In a toy quadcopter's rotor drive, this wheel turns the rotor shaft 5.6 times slower than a ten-tooth nylon pinion of module 0.3, 20° pressure angle and +0.4 profile shift, whose axis is 9.9 mm away and whose teeth span z −10.5 to −7.0. On the wheel's own axis, with the same zero height, the shaft's lower end runs from z −5.7 to −9.1 and is 1.35 mm across, with knurl crests up to 1.45 mm; a 4 mm bronze bush ends at z −5.0, must keep 0.7 mm of end float, and takes the rotor's 0.5 N of lift from the wheel. It passes 6.5 mN m at up to 6,600 rpm, in dust and without a cover, beside a leg 9.3 mm from the axis and under a motor seat that ends at z −6.5; 400,000 are needed a year.

The ratio gives 56 teeth. A shift of −0.4 keeps the 9.9 mm centre distance and makes the wheel 17.1 mm across, clear of the leg. Acetal runs dry against nylon or bronze, and it moulds accurately at this size.

Tooth force is 6.5 / 8.4 = 0.77 N, about 6 MPa at the root of a 2 mm face with the load at the tip, so strength doesn't govern. The teeth are thinned by 0.09 mm to allow for errors in centre distance. They lie from z −10 to −8 and stay on the pinion when lift takes up the float.

A 1 mm web with five windows saves weight inside the rim. The 3.4 mm hub ends at z −5.7 and rubs on the bush's face. Its 1.32 mm bore grips the knurl and is closed by a 0.9 mm floor, so pressing the shaft home sets the float. That closed face also gives a central place for the gate, which keeps a weld line out of the hub.

The part in build123d (millimetres):

```python
"""Main gear."""

import math
from build123d import *

DRAFT = 1  # lets the hub leave its mould
MODULE = 0.3
GEAR_TEETH = 56
SHIFT = 0.4
ADDENDUM = 0.95
DEDENDUM = 1.3
BACKLASH = 0.09  # taken off the wheel; the mesh bears 0.1 either way in its centre distance
GEAR_Z, GEAR_FACE, GEAR_HUB_D, GEAR_WINDOWS = -10, 2, 3.4, 5
GEAR_WINDOW = [(2.2, 0), (5.7, -2.6), (6.7, 0), (5.7, 2.6)]
BORE_FLOOR = 0.9  # closes the bore; the shaft's lower end is pressed down to it
SHAFT_FOOT = GEAR_Z + BORE_FLOOR
KNURL_D, PRESS = 1.35, 0.03  # the shaft's ends before knurling, which raises their crests to 1.45 at most
END_FLOAT = 0.7  # dry: the nylon tower that holds the bush grows up to 0.4 in damp air, and tower, shaft and bores stray 0.25 together
TOWER_FOOT = -5
GEAR_HUB_TOP = TOWER_FOOT - END_FLOAT


def peg(d, root, tip):
    """A round boss or core pin along z, d across at its tip and drafted toward its root."""
    grow = abs(tip - root) * math.tan(math.radians(DRAFT))
    return Solid.make_cone(d / 2 + grow, d / 2, abs(tip - root), Plane((0, 0, root), x_dir=(1, 0, 0), z_dir=(0, 0, tip - root)))


def upright(face, z0, z1):
    """A flat outline as a solid from z0 to z1."""
    return Solid.extrude(Pos(Z=z0) * face, (0, 0, z1 - z0))


def spur(teeth, shift, thinned=0.0):
    """An involute outline of 20 degrees, with a tooth on +x."""
    angle, pitch_r = math.radians(20), MODULE * teeth / 2
    base, tip, root = pitch_r * math.cos(angle), pitch_r + MODULE * (ADDENDUM + shift), pitch_r - MODULE * (DEDENDUM - shift)
    half = (MODULE * (math.pi / 2 + 2 * shift * math.tan(angle)) - thinned) / (2 * pitch_r) + math.tan(angle) - angle

    def flank(r, side):
        roll = math.acos(min(base / r, 1))
        turn = side * (half - math.tan(roll) + roll)
        return Vector(r * math.cos(turn), r * math.sin(turn))

    middle = (max(root, base) + tip) / 2
    tooth = [Edge.make_three_point_arc(flank(root, -1), flank(middle, -1), flank(tip, -1)), Edge.make_line(flank(tip, -1), flank(tip, 1)),
             Edge.make_three_point_arc(flank(tip, 1), flank(middle, 1), flank(root, 1)), Edge.make_line(flank(root, 1), flank(root, -1).rotate(Axis.Z, 360 / teeth))]
    return Face(Wire([edge.rotate(Axis.Z, 360 * k / teeth) for k in range(teeth) for edge in tooth]))


def shaft_seat(mouth, floor):
    """The blind bore for one knurled end of the rotor shaft, with its lead-in."""
    frame, r = Plane((0, 0, mouth), x_dir=(1, 0, 0), z_dir=(0, 0, floor - mouth)), (KNURL_D - PRESS) / 2
    return Solid.make_cylinder(r, abs(floor - mouth), frame).fuse(Solid.make_cone(r + 0.15, r - 0.05, 0.4, frame))


with BuildPart() as gear:
    add(upright(spur(GEAR_TEETH, -SHIFT, BACKLASH), GEAR_Z, GEAR_Z + GEAR_FACE))
    with Locations((0, 0, GEAR_Z + 1)):
        Cylinder(7.1, GEAR_FACE, align=(Align.CENTER, Align.CENTER, Align.MIN), mode=Mode.SUBTRACT)
    add(peg(GEAR_HUB_D, GEAR_Z + 1, GEAR_HUB_TOP))
    with BuildSketch(Plane.XY.offset(GEAR_Z)) as windows:
        with PolarLocations(0, GEAR_WINDOWS):
            Polygon(*GEAR_WINDOW, align=None)
        fillet(windows.vertices(), 0.9)
    extrude(amount=GEAR_FACE, mode=Mode.SUBTRACT)
    add(shaft_seat(GEAR_HUB_TOP, SHAFT_FOOT), mode=Mode.SUBTRACT)

result = gear.part
```
